The top of an unmanned aircraft's left wing needs its outer surface, 40 a year. Measured from the main spar's axis (x aft) and the aircraft's centre (y outboard), the section is 15 % thick, 3 % cambered, with a chord of 665 mm at the centre and 472 mm at y 2,009; the skin runs from a round fuselage of 252 mm, which narrows behind x 180 to 240 mm at the trailing edge, to a tip cap at y 1,858 and meets the lower skin at both edges. An aileron with a round nose of 19 to 23 mm radius hinges at x 210 from y 1,291 outward and swings ±20°, and a pair of boom ribs, 72 mm over their outsides and centred on y 732, rises through the surface behind x 228, under a fairing that is bonded to it. Ribs, and stringers up to 80 mm apart under the front two thirds inboard of y 1,282, support it against 1.5 kPa of suction; it stands in the sun.

The surface is curved, tapered and 1.8 m long, but it opens freely from its seam, so it can be drawn over one mould. I thermoform it in ABS, 1.5 mm thick. The stringers keep the inboard panels narrow; beyond them the curved sheet spans from rib to rib, which has to be tested.

A router trims what the mould cannot give. The root follows the fuselage with a 0.7 mm gap. The aileron's cut-out begins at x 201, so the skin reaches over the round nose and ends 9 mm ahead of the hinge. For the boom ribs there is a slot 78 mm wide, 3 mm clear on each side, open to the trailing edge. Inboard of the aileron 5 mm comes off the trailing edge, which would otherwise be a feather that chips and cuts.

Bare ABS turns brittle in sunlight, so the outside is painted white, which also keeps it cooler. ABS grows more than metal spars in the sun; how the bonded skin stands that has to be tested.

The model, in build123d:

```python
"""Left upper wing skin. Its seam lies on z = 0, 17 below the main spar's axis, and outboard is -y."""

import math
from functools import cache
from typing import NamedTuple
from build123d import *

LEFT, RIGHT = SIDES = (-1, 1)
UPPER, LOWER = 1, -1
SEAM = 0.095  # half the glue line where two half skins meet
JOINT = 0.3  # half the gap at a panel line
ROOT_GAP = 0.7  # where a skin runs up to another body
BLUNT = 5
HULL_R = 126
FIREWALL_X = 1610
TAPER_X, TAPER_SIDE, TAPER_BELLY = 1370, 6, 20  # where the belly starts to rise, and what is lost by the firewall
COWL_SIDE_SLOPE, COWL_BELLY_SLOPE, COWL_DIP, COWL_HUMP = 0.072, 0.18, 0.03, 0.00019
COWL_LIP_X, COWL_LIP_R = 1905, 50
SERVO_CASE_X = (-42, 14)
SHORT_ARM = 11
LINK_L = 125
COVER_W = 92
COVER_R = 6
COVER_LEDGE = 6
SINK_DEPTH = 0.2
SPAR_X, SPAR_Z, DIHEDRAL, INCIDENCE = 1190, 51, 5.3, 3.7
SEMI_SPAN, TIP_CAP_Y, WING_WALL = 2009, 1858, 1.5
SPAR_RISE = 17
WING_BOLT_Y = (163, 181)
SERVO_RIB_Y = 1284
AILERON_HINGE = (210, 9)
AILERON_Y = (1291, 1850)
AILERON_HORN = 14
SHROUD = 9  # a fixed skin ends this far ahead of its hinge
BOOM_Y = 728
BOOM_Z = 127
BOOM_BLOCK_X = (1500, 1606)
BOOM_WINDOW = (228, 39)
X = Vector(1, 0, 0)
Z = Vector(0, 0, 1)


def sin(degrees):
    return math.sin(math.radians(degrees))


def cos(degrees):
    return math.cos(math.radians(degrees))


def steps(first, last, count):
    return [first + (last - first) * k / count for k in range(count + 1)]


def between(x, xs, values):
    """The value at x on the straight line through two stations."""
    return values[0] + (values[1] - values[0]) * (x - xs[0]) / (xs[1] - xs[0])


def solve(function, low, high):
    """Where the function passes zero between low and high."""
    rising = function(high) > function(low)
    for _ in range(40):
        middle = (low + high) / 2
        low, high = (low, middle) if (function(middle) > 0) == rising else (middle, high)
    return middle


def smooth(points):
    return Edge.make_spline([Vector(p) for p in points], parameters=list(range(len(points))))


class Panel(NamedTuple):
    """A straight-tapered flying surface with a NACA four-digit thickness: x along the chord, y along the span."""
    span: tuple
    noses: tuple
    chords: tuple
    thickness: float
    camber: float = 0

    def nose(self, y):
        return between(y, self.span, self.noses)

    def tail(self, y):
        return self.nose(y) + between(y, self.span, self.chords)

    def point(self, y, f, inset=0, face=UPPER):
        """x and height over the chord, at the fraction f squared of the chord, inset from that face."""
        def outside(f):
            u, chord = f * f, self.tail(y) - self.nose(y)
            half = 5 * self.thickness * (0.2969 * f - 0.126 * u - 0.3516 * u ** 2 + 0.2843 * u ** 3 - 0.1036 * u ** 4)
            return self.nose(y) + chord * u, chord * (half + face * self.camber * u * (1 - u) * (2 + 3.375 * (1 - u)))
        (x, z), (x0, z0), (x1, z1) = outside(f), outside(f - 1e-5), outside(f + 1e-5)
        run = math.hypot(x1 - x0, z1 - z0)
        return x + inset * (z1 - z0) / run, z - inset * (x1 - x0) / run

    def fraction(self, x, y, inset=0, face=UPPER):
        return solve(lambda f: self.point(y, f, inset, face)[0] - x, 0, 1.02)

    def height(self, x, y, inset=0, face=UPPER):
        return self.point(y, self.fraction(x, y, inset, face), inset, face)[1]

    def curve(self, y, inset, face=UPPER):
        """One face of the section, from seam to seam."""
        ends = [solve(lambda f: self.point(y, f, inset, face)[1] - SEAM, 0.5, end) for end in (0, 1.02)]
        return Wire([smooth([(x, y, z) for x, z in (self.point(y, f, inset, face) for f in steps(*ends, 24))])])

    def outline(self, y, inset=0, depth=5, rounded=False):
        """The whole section, drawn in XY, cut off square or rounded where its tail has thinned to depth."""
        end = solve(lambda x: self.height(x, y, inset, UPPER) + self.height(x, y, inset, LOWER) - depth, (self.nose(y) + self.tail(y)) / 2, self.tail(y))
        upper, lower = (smooth([(x, face * z) for x, z in (self.point(y, f, inset, face) for f in steps(0, self.fraction(end, y, inset, face), 24))]) for face in (UPPER, LOWER))
        tail = Edge.make_three_point_arc(lower @ 1, (lower @ 1 + upper @ 1 + X * 0.85 * depth) / 2, upper @ 1) if rounded else Edge.make_line(lower @ 1, upper @ 1)
        return Face(Wire([lower, tail, upper]))


WING = Panel((0, SEMI_SPAN), (-235, -143), (665 + BLUNT, 472 + BLUNT), 0.15, 0.03)


def hull(x, inset=0):
    """Half width, bottom and top of the fuselage's elliptic section behind the nose."""
    taper = (min(max(x, TAPER_X), FIREWALL_X) - TAPER_X) / (FIREWALL_X - TAPER_X)
    cowl = max(x - FIREWALL_X, 0)
    shrink = COWL_LIP_R - math.sqrt((COWL_LIP_R - inset) ** 2 - max(x - COWL_LIP_X, 0) ** 2)
    return (HULL_R - TAPER_SIDE * taper ** 2 - COWL_SIDE_SLOPE * cowl - shrink,
            -HULL_R + TAPER_BELLY * taper ** 2 + COWL_BELLY_SLOPE * cowl + shrink,
            HULL_R - COWL_DIP * cowl + COWL_HUMP * cowl ** 2 - shrink)


class Shell(NamedTuple):
    """A half skin that lies on its seam, the XY plane: its section, the stations of that, its wall, and what is trimmed off."""
    curve: object
    stations: list
    wall: float
    trims: list = []


def skin(shell):
    with BuildPart() as part:
        sections = []
        for station in shell.stations if len(shell.stations) > 2 else steps(*shell.stations, 6):
            outer, inner = shell.curve(station, 0), shell.curve(station, shell.wall)
            sections.append(Face(Wire([*outer.edges(), Edge.make_line(outer @ 1, inner @ 1), *inner.edges(), Edge.make_line(inner @ 0, outer @ 0)])))
        loft(sections)
        for trim in shell.trims:
            extrude(Pos(0, 0, -5) * trim, amount=2 * HULL_R, dir=Z, mode=Mode.SUBTRACT)
    return part.part


def window(corners, radius):
    """A cut-out with rounded corners."""
    with BuildSketch() as sketch:
        Polygon(*corners, align=None)
        fillet(sketch.vertices(), radius)
    return sketch.face()


def box_window(x0, x1, y0, y1, radius):
    return window([(x0, y0), (x1, y0), (x1, y1), (x0, y1)], radius)


def round_window(x, y, d):
    return Face(Wire.make_circle(d / 2, Plane((x, y, 0))))


def beyond(line, far_y, ahead=20):
    """All that lies between a trim line and far_y."""
    edge = smooth(line)
    first, last = edge @ 0 - (edge % 0) * 25, edge @ 1 + (edge % 1) * 25
    rest = Wire.make_polygon([edge @ 1, last, (last.X + 20, last.Y), (last.X + 20, far_y), (first.X - ahead, far_y), (first.X - ahead, first.Y), first, edge @ 0], close=False)
    return Face(Wire([edge, *rest.edges()]))


def blunt(surface, first, last):
    """The feather edge of a panel or flap, between two stations."""
    return Face(Wire.make_polygon([(surface.tail(y) + dx, y) for y, dx in ((first, -BLUNT), (first, 200), (last, 200), (last, -BLUNT))]))


def at(origin, z_dir=Z, x_dir=None):
    return Plane(origin=Vector(origin), x_dir=x_dir, z_dir=z_dir).location


def point_in(frame, x, y, z):
    return (frame * Pos(x, y, z)).position


def wing_frame(side):
    return Pos(SPAR_X, 0, SPAR_Z) * Rot(X=side * DIHEDRAL) * Rot(Y=INCIDENCE) * Pos(0, 0, -SPAR_RISE)


BOOM_STATION = BOOM_Y * cos(DIHEDRAL) + (BOOM_Z - SPAR_Z) * sin(DIHEDRAL)  # along the spar
AILERON_SERVO = (AILERON_HINGE[0] - LINK_L, AILERON_HINGE[1] - AILERON_HORN + SHORT_ARM)


class Cover(NamedTuple):
    """A servo's cover in a half skin that lies on its seam: its middle and length, its frame's lap and depth, and how far it is turned."""
    panel: Panel
    face: int
    wall: float
    middle: tuple
    length: float
    lap: float = 5
    depth: float = 8.5
    turn: float = 0

    def surface(self, x, y):
        return Vector(x, y, self.panel.height(x, y, 0, self.face))

    @property
    def place(self):
        """It touches the skin at the middle, and z points out."""
        x, y = self.middle
        along, across = (self.surface(x + cos(a), y + sin(a)) - self.surface(x - cos(a), y - sin(a)) for a in (self.turn, self.turn + 90))
        return at(self.surface(x, y), along.cross(across), along)

    def corners(self, inset=0):
        return [(u * (COVER_W / 2 - inset), v * (self.length / 2 - inset)) for u, v in ((-1, -1), (1, -1), (1, 1), (-1, 1))]

    @property
    def window(self):
        return window([tuple(point_in(self.place, u, v, 0))[:2] for u, v in self.corners()], COVER_R)

    @property
    def screws(self):
        """The tops of their heads."""
        points = [(u, v, point_in(self.place, u, v, 0)) for u, v in self.corners(COVER_LEDGE)]
        return [Pos(u, v, self.surface(p.X, p.Y).Z - p.Z - SINK_DEPTH) for u, v, p in points]

    def under(self, inset):
        """All that lies deeper than inset under the skin's face."""
        curves = [self.panel.curve(self.middle[1] + dy, inset, self.face) for dy in (-90, 0, 90)]
        return self.place.inverse() * Solid.make_loft([Wire([*c.edges(), Edge.make_line(c @ 1, c @ 0)]) for c in curves])


WING_COVER = Cover(WING, LOWER, WING_WALL, (AILERON_SERVO[0] + sum(SERVO_CASE_X) / 2 + 3, SERVO_RIB_Y - 56), 84, lap=9, depth=9.5)


def wing_shell(face):
    """The upper skin of the right wing, or the lower skin of the left one turned over."""
    inset = WING_WALL if face == UPPER else 0

    def meets_hull(f):
        def outside(y):
            x, z = WING.point(y, f, inset, face)
            p = point_in(wing_frame(RIGHT), x, y, face * z)
            half, bottom, top = hull(p.X, -ROOT_GAP)
            return math.hypot(p.Y / half, (2 * p.Z - top - bottom) / (top - bottom)) - 1
        y = solve(outside, 20, 200)
        return WING.point(y, f, inset, face)[0], y + 2 * inset * (1 - f) ** 10
    trims = [beyond([meets_hull(f) for f in steps(0.08, 1, 20)], -40),
             box_window(AILERON_HINGE[0] - SHROUD, 500, AILERON_Y[0] - 2, TIP_CAP_Y + 40, 8), blunt(WING, 0, AILERON_Y[0] + 10)]
    if face == UPPER:
        trims.append(box_window(BOOM_WINDOW[0], 500, BOOM_STATION - BOOM_WINDOW[1], BOOM_STATION + BOOM_WINDOW[1], 10))  # for the boom ribs, under the fairing
    else:
        trims += [box_window(-8, 8, WING_BOLT_Y[0] - 8, WING_BOLT_Y[1] + 8, 7), round_window(boom_screw_x(), BOOM_STATION, 18), WING_COVER.window]  # to reach the bolts and the servo
    return Shell(lambda y, inset: WING.curve(y, inset, face), [50, TIP_CAP_Y - JOINT], WING_WALL, trims)


def boom_screw_x():
    """Where the front lock screw of the boom passes the lower skin, in the wing's frame."""
    return (BOOM_BLOCK_X[0] - SPAR_X + (SPAR_RISE + 10) * sin(INCIDENCE)) / cos(INCIDENCE)


@cache
def make_right_upper_wing_skin():
    return skin(wing_shell(UPPER))


def across(place):
    return place.position.Y, place.position.Z


part = make_right_upper_wing_skin()

with BuildPart() as mirrored:
    add(part.mirror(Plane.XZ))

result = mirrored.part
```
